Two identical plates close the sides of a circuit breaker's welded frame, 2,400 a year, and carry the ends of its main shaft with up to about 2 kN each. Measured back and up from the point on the floor below the roof's front edge, the plate fits under a folded sheet with inside corners at (401, 64), (225, 64), (169, 221) and (169, 438) mm; the shaft's bearing housing, 48 mm across, sits at (143, 125), where a boss 66 mm across and 8 mm thick is welded inside the plate to lengthen its seat, and ribs further inside must be drilled and reamed to 10 mm at (237, 33) after welding. Outside, a shield is held at (91, 61) and (91, 367) and a shutter bracket at (298, 52) and (369, 52), and a hook at (133, 405) on each side lifts the breaker of up to 150 kg.

The plate's outline follows the inside of the folded sheet, so it also holds that sheet's angles during welding. It is laser cut from 4 mm S235, which welds easily, and powder coated with the frame. One outline serves left and right.

The shaft needs both bearing seats on one line, and welding moves them. The two 48 mm holes are therefore bored together afterwards, through plates and bosses. The program shows them bored; the laser cuts them at 44 mm, which leaves 2 mm all round. A 16 mm hole lets drill and reamer through to the ribs inside.

The lifting hole is 35 mm across and has 15.5 mm of steel above it. Half of 150 kg is 736 N, on two shear paths of 15.5 × 4 mm: 6 MPa.

Shield and bracket are screwed on from outside, where nobody can hold a nut once the frame is shut. The plate has holes for two M6 clinch nuts and two M8 weld nuts. There are also two M4 threads and nine 5 mm holes.

CAD program (CadQuery, mm):

```python
"""Side plate, x across its thickness, y back and z up. The brief's datum lies at y = -26, z = 53."""

import math
import cadquery as cq

TRAY_Z1 = 50
FRAME_T = 3
SIDE_T = 4
FRAME_FRONT_Y, FRAME_BACK_Y, FRAME_TOP_Z, KNEE_Z, DECK_Y0, DECK_Y1, DECK_Z = -26, 146, 494, 275, 201, 378, 120
FLOOR_Z = TRAY_Z1 + FRAME_T
LIFTING_HOLE, LIFTING_D = (107, 458), 35
SPARE_HOLES = [(163, 137), (173, 137), (110, 287), (120, 287), (83, 442), (83, 432), (2, 442), (2, 432), (-9, 461)]
SIDE_SCREWS = [(y, 397) for y in (-4, 111)]  # M4 from inside, in the right side plate
SHIELD_SCREWS = [(65, 114), (65, 420)]
BRACKET_BOLT_Y = (272, 343)
BRACKET_BOLT_Z = 105
MAIN = (117, 178)
HOUSING_D = 48
LEVER_PIVOT = (211, 86)
PIVOT_ACCESS_D = 16  # lets drill and reamer through to the deck ribs
CLINCH, WELD_NUT = {4: (5.4, 7.9, 2), 5: (6.4, 8.7, 2), 6: (8.7, 11, 4)}, {8: (10.5, 14, 6.5), 10: (12.5, 17, 8)}  # clinch nuts, and weld nuts DIN 929, by thread: hole, across, height


def corner_edges(*corners):
    """Selector for the edges across the plate at two corners (y, z)."""
    first, second = [cq.selectors.NearestToPointSelector((SIDE_T / 2, y, z)) for y, z in corners]
    return first + second


# corners on the inner face of the bent frame sheet
slope = math.atan2(KNEE_Z - DECK_Z, DECK_Y0 - FRAME_BACK_Y)
deck_back = (DECK_Y1 - FRAME_T, DECK_Z - FRAME_T)
deck_front = (DECK_Y0 - FRAME_T * math.tan(slope / 2), DECK_Z - FRAME_T)
knee = (FRAME_BACK_Y - FRAME_T, KNEE_Z - FRAME_T * math.tan((math.pi / 2 - slope) / 2))
top_back = (FRAME_BACK_Y - FRAME_T, FRAME_TOP_Z - FRAME_T)
front = FRAME_FRONT_Y + 4

plate = (
    cq.Workplane("YZ")
    .polyline([
        (front, FLOOR_Z),
        (DECK_Y1 - FRAME_T, FLOOR_Z),
        deck_back,
        deck_front,
        knee,
        top_back,
        (front, FRAME_TOP_Z - FRAME_T),
    ])
    .close()
    .extrude(SIDE_T)
    .edges(corner_edges(deck_back, top_back))
    .fillet(FRAME_T)
    .edges(corner_edges(deck_front, knee))
    .fillet(2 * FRAME_T)
)

plate = (
    plate.faces(">X")
    .workplane(origin=(0, 0, 0))
    .pushPoints([LIFTING_HOLE]).hole(LIFTING_D)
    .pushPoints([MAIN]).hole(HOUSING_D)
    .pushPoints([LEVER_PIVOT]).hole(PIVOT_ACCESS_D)
    .pushPoints(SPARE_HOLES).hole(5)
    .pushPoints(SIDE_SCREWS).hole(4)
    .pushPoints(SHIELD_SCREWS).hole(CLINCH[6][0])
    .pushPoints([(y, BRACKET_BOLT_Z) for y in BRACKET_BOLT_Y]).hole(WELD_NUT[8][0])
)

result = plate
```
